This gear turns a truck's drive wheel about the vertical and joins the wheel's gearbox to the bearing above. From the gearbox's top face upward, the bearing's inner ring seats at 45, with a 90 bore and M8 threads on a 112 circle; the gearbox has a 44.95 spigot, six M8 threads on a 68 circle and an 8 mm dowel on the same circle. A 20-tooth pinion of module 3 drives it at 156 centres, with teeth from -2 to 29, and a fixed plate with a 160 hole lies above 30. Peak steering torque is 450 N m, the whole must pass a 284 opening, and 200 are needed a year.

The centre distance and the pinion fix 84 teeth: 3 x (84 + 20) / 2 = 156. The tip circle of 258 passes the 284 opening. The teeth are 28 wide, which leaves 2 below the fixed plate. At 450 N m the tooth force is 3.6 kN, and the root stress about 100 MPa.

A hub of 135 rises through the plate's 160 hole to the bearing's seat at 45. A 5 mm pilot above it, 0.04 under the bearing's bore, centres the gear, and a 45 bore centres the gearbox.

Both screw circles go through the hub. The bearing's screws enter from below, in sinks 9 deep, so that their heads stay clear of the gearbox. A reamed blind hole takes the dowel.

The blank is turned from quenched and tempered 42CrMo4, then hobbed and blackened. No hardening follows that could distort the seats.

The part in CadQuery (millimetres):

```python
"""Steering gear."""

import math
import cadquery as cq

CLEAR = {3: 3.4, 4: 4.5, 5: 5.5, 6: 6.6, 8: 9, 10: 11, 12: 13.5, 16: 17.5}  # clearance holes, ISO 273
DRIVE_Z = 287
DRIVE_T = 15
DRIVE_TOP = DRIVE_Z + DRIVE_T
MODULE = 3
GEAR_TEETH = 84
BACKLASH = 0.2
GEAR_Z, GEAR_W, GEAR_BORE, GEAR_PCD, HUB_D, PILOT_H, GEAR_DOWEL = 272, 28, 45, 68, 135, 5, (8, 20)
STEER_T = 20
SEAT_SINK = 5
STEER_TOP = DRIVE_TOP + STEER_T
SEAT_Z = STEER_TOP - SEAT_SINK
SLEW_D = 90
SLEW_PCI = 112
PILOT_D, SINK_D, SINK = SLEW_D - 0.04, 14, 9


def polar(r, angle, x=0, y=0):
    return x + r * math.cos(math.radians(angle)), y + r * math.sin(math.radians(angle))


LEAD = 1  # lead-in chamfer


def drilled(d, start, depth):
    """A blind hole that ends in the drill's point."""
    r = d / 2
    return (
        cq.Workplane("XZ", origin=start)
        .polyline([(0, 0), (r, 0), (r, depth), (0, depth + r / math.tan(math.radians(59)))])
        .close()
        .revolve(360, (0, 0), (0, 1))
    )


def teeth(count, inside):
    """An involute gear's rim at 20 degrees, down to the radius inside, with a tooth on +x."""
    pitch_r = MODULE * count / 2
    base, tip, root = pitch_r * math.cos(math.radians(20)), pitch_r + MODULE, pitch_r - 1.25 * MODULE

    def involute(r):
        a = math.acos(base / r)
        return math.degrees(math.tan(a) - a)

    def half(r):
        return 90 / count - math.degrees(BACKLASH / 2 / pitch_r) + involute(pitch_r) - involute(r)

    radii = [root + (tip - root) * k / 4 for k in range(5)]
    pitch = 360 / count
    rim = cq.Workplane("XY").moveTo(*polar(root, -half(root)))
    for k in range(count):
        mid = k * pitch
        rim = (
            rim.spline([polar(r, mid - half(r)) for r in radii[1:]], includeCurrent=True)
            .threePointArc(polar(tip, mid), polar(tip, mid + half(tip)))
            .spline([polar(r, mid + half(r)) for r in radii[-2::-1]], includeCurrent=True)
            .threePointArc(polar(root, mid + pitch / 2), polar(root, mid + pitch - half(root)))
        )
    return rim.close().moveTo(0, 0).circle(inside)


GEAR_HUB_H, DOWEL_SEAT, DOWEL_DEPTH = SEAT_Z - GEAR_Z, GEAR_DOWEL[0] + 0.03, GEAR_DOWEL[1] / 2 + 4

top = GEAR_HUB_H + PILOT_H
hub = (
    cq.Workplane("XZ")
    .polyline([
        (GEAR_BORE / 2 + LEAD, 0),
        (HUB_D / 2, 0),
        (HUB_D / 2, GEAR_HUB_H),
        (PILOT_D / 2, GEAR_HUB_H),
        (PILOT_D / 2, top - LEAD),
        (PILOT_D / 2 - LEAD, top),
        (GEAR_BORE / 2, top),
        (GEAR_BORE / 2, LEAD),
    ])
    .close()
    .revolve(360, (0, 0), (0, 1))
)

gear = (
    teeth(GEAR_TEETH, HUB_D / 2)
    .extrude(GEAR_W)
    .union(hub)
    .faces("<Z")
    .workplane(origin=(0, 0, 0))
    .polarArray(SLEW_PCI / 2, 0, 360, 6)
    .cboreHole(CLEAR[8], SINK_D, SINK)
    .faces("<Z")
    .workplane(origin=(0, 0, 0))
    .polarArray(GEAR_PCD / 2, 30, 360, 6)
    .hole(CLEAR[8])
    .cut(drilled(DOWEL_SEAT, (GEAR_PCD / 2, 0, 0), DOWEL_DEPTH))  # a dowel clocks the gearbox to the gear
)

result = gear
```
